- Thin fingertip for a robot gripper, to reach work standing in racks.
- Datum: the pivot pin at the root of the gripper's tip; x runs toward the finger's end.
- It lies on the tip's flat inner face, 14 mm wide, which ends at x = 36. A boss of radius 5 mm round the pin stands 1 mm proud of that face.
- Two M3 screws come through the tip from behind, at x = 15 and 29. They reach 3 mm past the face.
- A rubber pad, 1 mm thick, is glued to the gripping side.
- Plate and pad together: 5 mm thick at most, over at least 25 mm beyond the tip.
- Grip force: 125 N, at worst at the very end.
- Two per gripper, 6,000 a year.

The grip force tries to bend the free end back over the edge of the gripper's tip. The plate runs from x = 6, clear of the boss, to x = 66, so 30 mm stand free.

At 22 mm wide and 3 mm thick the stress at that edge is 125 × 30 / 33 mm³ = 114 MPa. 5052-H32 yields at about 190 MPa. A 2 mm plate would see 256 MPa and stay bent. With its pad the finger is 4 mm thick.

The two holes are tapped M3 through the full 3 mm, so the screws end flush and no nut or head stands on the gripping side. Rounded corners of 3 mm keep the end from catching in a rack.

It is a flat blank, so laser cutting followed by drilling and tapping is enough, and users can have other shapes cut the same way.

CAD program (build123d, mm):

```python
"""Finger plate."""

from functools import cache
from build123d import *

TIP_WIDE = 20
BLADE_LONG = 60
BLADE = 3
BLADE_Z = 6
BLADE_SCREWS = (15, 29)


def finger_blank(thick, hole):
    with BuildPart() as part:
        with BuildSketch():
            with Locations((BLADE_Z + BLADE_LONG / 2, 0)):
                RectangleRounded(BLADE_LONG, TIP_WIDE + 2, 3)
            with Locations(*[(z, 0) for z in BLADE_SCREWS]):
                Circle(hole / 2, mode=Mode.SUBTRACT)
        extrude(amount=thick)
    return part.part


@cache
def make_finger_plate():
    return finger_blank(BLADE, 3)


result = make_finger_plate()
```
